The foremost part of a driverless sweeper is a hollow rubber safety edge, 30 mm high, which needs a firm bar behind it across the front and round both corners. Measured from the bar's middle, two 6 mm upright stays meet its rear at 130 to 136 mm on each side. The edge's lead leaves rearward 110 mm left of the middle, in an 8 mm sleeve. The bar has to cover about 380 mm to each side, and its ends must turn back so that a glancing touch is felt too. The side brushes' base plates begin 120 mm behind its middle line, from 326 mm outward. The machine stops within the edge's travel; allow 400 N anywhere, the tips included. It is used in rain and road salt. We need 150 a year.

One bent tube gives the rubber an unbroken face round the corners. I choose 30 × 20 × 2 rectangular tube in S235, with the 30 mm side upright to match the edge.

The front is straight for 290 mm to each side. It then turns back by 42° on a 131 mm radius, which is gentle for a 20 mm deep tube with a thin wall, and ends in 15 mm of straight. The tips lie 389 mm from the middle and only 44 mm back, well ahead of the brushes' base plates.

The tips overhang the stays by 253 mm. With 400 N there, the tube carries 101 N m on about 1,020 mm³, or 99 MPa. The lead's hole, just inside one stay, leaves about 760 mm³, so 93 N m there make 122 MPa. That is safe for S235, but a push of 1 kN at a tip would bend it, so the guard depends on the edge stopping the machine.

A single 8 mm hole through both walls passes the lead. Powder hardly reaches inside the tube, so with open ends salt water would rust the 2 mm wall from within. A 2 mm steel cap therefore closes each end, within the 15 mm of straight; it is welded on all round and ground flush where the rubber lies. The stays are welded on too, and then all is powder-coated. Until then the lead's hole vents the tube, and it drains the wash if the guard hangs with its front down; the lead's sleeve then fills the hole.

The model, in CadQuery:

```python
"""Guard."""

from math import cos, radians, sin
import cadquery as cq

TUBE = 30
TUBE_WALL = 2
GUARD_Y = 290
GUARD_R = 131
GUARD_ANGLE = 42
GUARD_END = 15
GUARD_W = 20
EDGE_LEAD_Y, EDGE_LEAD_HOLE = -110, 8  # the safety edge's lead passes through the guard


def polar(centre, radius, angle):
    return (centre[0] + radius * cos(radians(angle)), centre[1] + radius * sin(radians(angle)))


def guard_path(straight=GUARD_END):
    """The tube's middle line, which ends so far behind its bends. Own origin in the middle of the front."""
    middle = polar((GUARD_R, GUARD_Y), GUARD_R, 180 - GUARD_ANGLE / 2)
    bend = polar((GUARD_R, GUARD_Y), GUARD_R, 180 - GUARD_ANGLE)
    end = polar(bend, straight, 90 - GUARD_ANGLE)
    return (
        cq.Workplane("XY")
        .moveTo(end[0], -end[1])
        .lineTo(bend[0], -bend[1])
        .threePointArc((middle[0], -middle[1]), (0, -GUARD_Y))
        .lineTo(0, GUARD_Y)
        .threePointArc(middle, bend)
        .lineTo(*end)
        .wire()
    )


def bar(height, width, radius, path):
    """A solid bar with rounded corners along the path."""
    section = cq.Sketch().rect(height, width).vertices().fillet(radius)
    start = cq.Plane(path.val().startPoint(), (0, 0, 1), path.val().tangentAt(0))
    return cq.Workplane(start).placeSketch(section).sweep(path)


guard = bar(TUBE, GUARD_W, 2 * TUBE_WALL, guard_path())
# welded caps, within the tube's length, keep salt water out
cavity = bar(TUBE - 2 * TUBE_WALL, GUARD_W - 2 * TUBE_WALL, TUBE_WALL, guard_path(GUARD_END - TUBE_WALL))
lead_hole = (
    cq.Workplane("YZ")
    .center(EDGE_LEAD_Y, 0)
    .circle(EDGE_LEAD_HOLE / 2)
    .extrude(TUBE / 2, both=True)
)

result = guard.cut(cavity).cut(lead_hole)
```
